On a folding sawhorse, a swinging latch hooks over this part to keep the head from rocking. The part stands on the outer face of a steel head plate, the datum, where two 2 mm sheets lie together with 5.5 mm holes in line; behind them is free room 14 mm across and 20 mm deep. The latch is a 2.5 mm strip lying 3.5 to 6.0 mm out from the datum, and its open slot, 8.3 mm wide, must drop on freely, pull with up to 650 N parallel to the plate and not slip off outward. It is used outdoors, and 120,000 are needed a year.

The latch pulls 4.75 mm out from the plate, so the root carries 650 × 4.75 = 3090 Nmm. A bare M5 thread would see about 480 MPa there. An 8 mm shoulder sees 61 MPa and fits the 8.3 mm slot, so this is a shoulder screw.

The shoulder is 7.5 mm long, which leaves 1.5 mm between latch and head. The head is a hexagon, 10 mm across flats and 3.5 mm high. It overlaps the slot on both sides, so the latch can't slip off, and takes a common spanner.

An M5 end, 12 mm long, passes the 4 mm of sheet and a lock nut. The nut pulls the shoulder hard against the plate, so the bolt can't work loose as the latch drops on and off.

At this volume it is cold headed from C10C with a rolled thread, which stops one pitch short of the shoulder. Zinc plating suits outdoor use.

CAD program (CadQuery, mm):

```python
"""Latch bolt. z = 0 is the underside of the head and z points outward; the head plate's outer face, the datum, is at z = -7.5."""

import math

import cadquery as cq

AXLE = 8
HEX_HEAD = (10, 3.5)
LATCH_BOLT = (AXLE, 7.5), (5, 12)

flats, head = HEX_HEAD
(d, shoulder), (thread, length) = LATCH_BOLT

result = (
    cq.Workplane("XY")
    .polygon(6, flats / math.cos(math.pi / 6))
    .extrude(head)
    .faces("<Z")
    .workplane()
    .circle(d / 2)
    .extrude(shoulder)
    .faces("<Z")
    .workplane()
    .circle(thread / 2)
    .extrude(length)
)
```
